Design the pin that joins a ram's rod to its fork on a subsea arm. With the middle of the fork as datum, the rod's eye is 13 mm thick with a 9.93 mm bore, and the pin must sit tight in it. The fork's outer faces are 20 mm either side. Its two composite bushes have a bore of 10.02 mm once pressed in and bear from 6.8 to 16.3 mm either side of the middle. The pin turns in them through 120 degrees under a peak load of 4.3 kN, in sea water. It is fitted with hand tools. We need 30 a year.

Bending settles the diameter. Each bush carries 2.15 kN, centred 11.55 mm from the middle, and the rod's half load acts at 3.25 mm. That makes 17.8 N m, or 184 MPa in a 9.95 mm shank, which cold-drawn 316 bar carries.

The shank is turned and then ground, because one diameter must grip the eye by 0.02 mm and run in the bushes with 0.07 mm of play. The head is 13 mm across, with a 4 mm hexagon socket for a key. At the other end a shoulder steps down to an M8 thread. The shoulder stands 40.8 mm from the head, 0.8 mm more than the fork's width, so a nut can be tightened hard against it without pinching the fork. A 2 mm relief behind the thread lets the nut reach the shoulder.

The part in build123d (millimetres):

```python
"""Rod pin. The underside of its head is z = 0 and its thread points to -z; the middle of the fork lies at z = -20.4."""

from math import radians, tan
from build123d import *

RUN = 0.05
PITCH = {2.5: 0.45, 3: 0.5, 4: 0.7, 5: 0.8, 6: 1, 8: 1.25, 10: 1.5}
PLAY, END_PLAY = 0.1, 0.3  # added up, they are the gap from the fork to the pin's head, and from the fork to the nut
KEY_SOCKET = (3, 5)  # depths of the hexagon in a pin's end and of its drilling
ROD_BUSH = (10, 12, 8, 16, 1.5)
ELBOW_ROD_BUSH = (12, 14, 8, 20, 1)
FORK = 40
ROD_PINS = {"slew": (ROD_BUSH[0] - RUN, 13), "elbow": (ELBOW_ROD_BUSH[0] - RUN, 15)}  # shank and head; a pin is tight in the rod's eye and turns in the fork's two bushes
ROD_PIN_HEAD = 5.5
ROD_PIN_THREAD = (8, 12)


def chain(corners, plane):
    """A face through corners that are one point, two (a chamfer) or three (an arc)."""
    with BuildSketch(plane) as sketch:
        with BuildLine():
            for corner, following in zip(corners, corners[1:] + corners[:1]):
                if len(corner) > 1:
                    (Line if len(corner) == 2 else ThreePointArc)(*corner)
                if (following[0] - corner[-1]).length > 1e-6:
                    Line(corner[-1], following[0])
        make_face()
    return sketch.sketch


def triples(points):
    return zip(points[-1:] + points[:-1], points, points[1:] + points[:1])


def section(*points):
    """Half section of a turned piece from (diameter, z); a third number chamfers that corner."""
    corners = []
    for a, p, b in triples([(Vector(p[0] / 2, p[1]), p[2] if len(p) > 2 else 0) for p in points]):
        corners.append([p[0] + (q[0] - p[0]).normalized() * p[1] for q in (a, b)] if p[1] else [p[0]])
    return chain(corners, Plane.XZ)


def facing(origin, normal):
    """A place on a face, its z out of the metal."""
    return Location(Plane(origin=origin, z_dir=normal))


class Revolved(BasePartObject):
    """A feature turned about its z from (diameter, z) points."""

    def __init__(self, *points, mode=Mode.SUBTRACT):
        super().__init__(Solid.revolve(section(*points).face(), 360, Axis.Z), mode=mode)


def drill_point(diameter):
    return diameter / 2 / tan(radians(59))


def Drilled(diameter, depth):
    Revolved((0, 0), (diameter, 0), (diameter, -depth), (0, -depth - drill_point(diameter)))


def hexagon(across_flats, z):
    with BuildSketch(Plane.XY.offset(z)) as sketch:
        RegularPolygon(across_flats / 2, 6, major_radius=False)
    return sketch.sketch


def key_socket(across_flats, z, way):
    """A hexagon that is broached into a drilled hole in an end face that looks toward way."""
    with Locations(facing((0, 0, z), (0, 0, way))):
        Drilled(across_flats, KEY_SOCKET[1])
    extrude(hexagon(across_flats, z), -way * KEY_SOCKET[0], mode=Mode.SUBTRACT)


ROD_PIN_SPAN = FORK + 2 * (END_PLAY + PLAY)
name = "slew"

(shank, head), height, (thread, length), shoulder = ROD_PINS[name], ROD_PIN_HEAD, ROD_PIN_THREAD, -ROD_PIN_SPAN
root = thread - 1.6 * PITCH[thread]
with BuildPart() as part:
    revolve(section((0, height), (head, height, 0.6), (head, 0), (shank, 0), (shank, shoulder, 0.3), (root, shoulder), (root, shoulder - 2), (thread, shoulder - 2, 0.5),
                    (thread, shoulder - length, 0.8), (0, shoulder - length)), Axis.Z)
    key_socket(thread / 2, height, 1)

result = part.part
```
